The top of a tool carousel needs a lid that keeps wood dust out of the hub and gives the machine a tidy face. It lies on a flat steel disc, 9 mm thick, that turns with it; measure from the disc's centre and top face. The hub's open 45 mm bore is in the middle. Four screw heads on a 36 mm radius lie below the surface, and four open 8 mm holes sit on a 90 mm radius; all of these should be hidden. Tool forks begin 172 mm out. A spindle nose passes 26 mm above the disc, beyond that radius. There is no load except a hand leaning on it. It comes off for service. 200 are needed each year.

Nothing below stands proud of the disc, so the lid can be flat. I make it from DC01 sheet, laser cut, deburred and powder coated blue. A pressed or spun dome would need a tool and hide nothing more.

The outermost holes end at 94 mm. Fixing screws on a 102 mm radius lie outside them, and 7 mm more to the edge gives 218 mm across. That stays well inside the forks, so a fork can be changed without lifting the lid.

The sheet is 2.66 mm, a stock gauge. It lies on the disc except over the bore and a few small holes, so a hand cannot dent it. Three M4 screws hold it, the fewest that keep a round plate down all the way round. Their 4.5 mm holes take up the spread of the disc's threads and the coating.

CAD program (build123d, mm):

```python
"""Cover."""

from math import cos, radians, sin
from build123d import *

CLEAR = {4: 4.5, 6: 6.6, 8: 9, 10: 11, 12: 13.5}  # clearance holes, ISO 273
COVER_D, COVER_T, COVER_SCREW_R, COVER_SCREWS, COVER_ANGLE = 218, 2.66, 102, 3, -10
UP = (Align.CENTER, Align.CENTER, Align.MIN)


def polar(radius, angle):
    return radius * cos(radians(angle)), radius * sin(radians(angle))


def ring_of(radius, count, start=0):
    return [polar(radius, start + 360 * i / count) for i in range(count)]


COVER_XY = ring_of(COVER_SCREW_R, COVER_SCREWS, COVER_ANGLE)

with BuildPart() as cover:
    Cylinder(COVER_D / 2, COVER_T, align=UP)
    with Locations(COVER_XY):
        Hole(CLEAR[4] / 2)

result = cover.part
```
